Two folding blades of a drone's propeller swing on steel bushes that stand on a common holder. Your part joins the tops of the bushes, so that they aren't bent outward.

Origin: the shaft's axis, at the level of the bushes' tops. The bushes are at x = ±21 mm, 7.92 mm in diameter and 13.4 mm long. An M4 bolt, 22 mm long, passes down through each into a thread 7 mm deep in the holder. Between them a pillar, 17 mm along x and 12 mm wide, reaches the same level. A 16 mm nylon washer round each bush lies flush with its top and must be kept from lifting.

Each blade pulls outward with 2.2 kN, 6.3 mm below the tops. Four screws that release the propeller stand at (±4.5, ±9.5) with 5.5 mm heads, and must stay reachable from above.

Six per machine, 12,000 a year, in spray mist.

By leverage the part takes 7.1 / 13.4 of each blade's pull, about 1.17 kN, as plain tension between the bolts. A flat strip does that, so I pierce and blank it from 5052-H32 sheet in one stroke, which also fixes the hole spacing in the die. It is then tumbled and anodised.

The screw heads begin 6.75 mm from the centre line. The strip is therefore 13 mm wide and clears them by 0.25 mm each side. It still covers enough of the washers to hold them down.

With 2.5 mm of thickness the section beside each 4.1 mm bolt hole is 22 mm², at 52 MPa. Three 5 mm holes between the bolts leave 20 mm² and 58 MPa, which is the weakest place and under a third of the yield strength. The bolts keep 6.1 mm of thread in the holder. The ends are rounded to 6 mm.

CAD program (CadQuery, mm):

```python
"""Blade strap."""

import cadquery as cq

BLADE_PIVOT = 21
STRAP_T = 2.5
BUSH_BORE = 4.1
STRAP_W, STRAP_CORNER, STRAP_HOLES, STRAP_HOLE_D = 13, 6, (-10, 0, 10), 5

PIVOTS = [(BLADE_PIVOT, 0), (-BLADE_PIVOT, 0)]

strap = (
    cq.Workplane("XY")
    .rect(2 * BLADE_PIVOT + STRAP_W, STRAP_W)
    .extrude(STRAP_T)
    .edges("|Z")
    .fillet(STRAP_CORNER)
)
bores = cq.Workplane("XY").pushPoints(PIVOTS).circle(BUSH_BORE / 2).extrude(STRAP_T)
holes = (
    cq.Workplane("XY")
    .pushPoints([(x, 0) for x in STRAP_HOLES])
    .circle(STRAP_HOLE_D / 2)
    .extrude(STRAP_T)
)

result = strap.cut(bores).cut(holes)
```
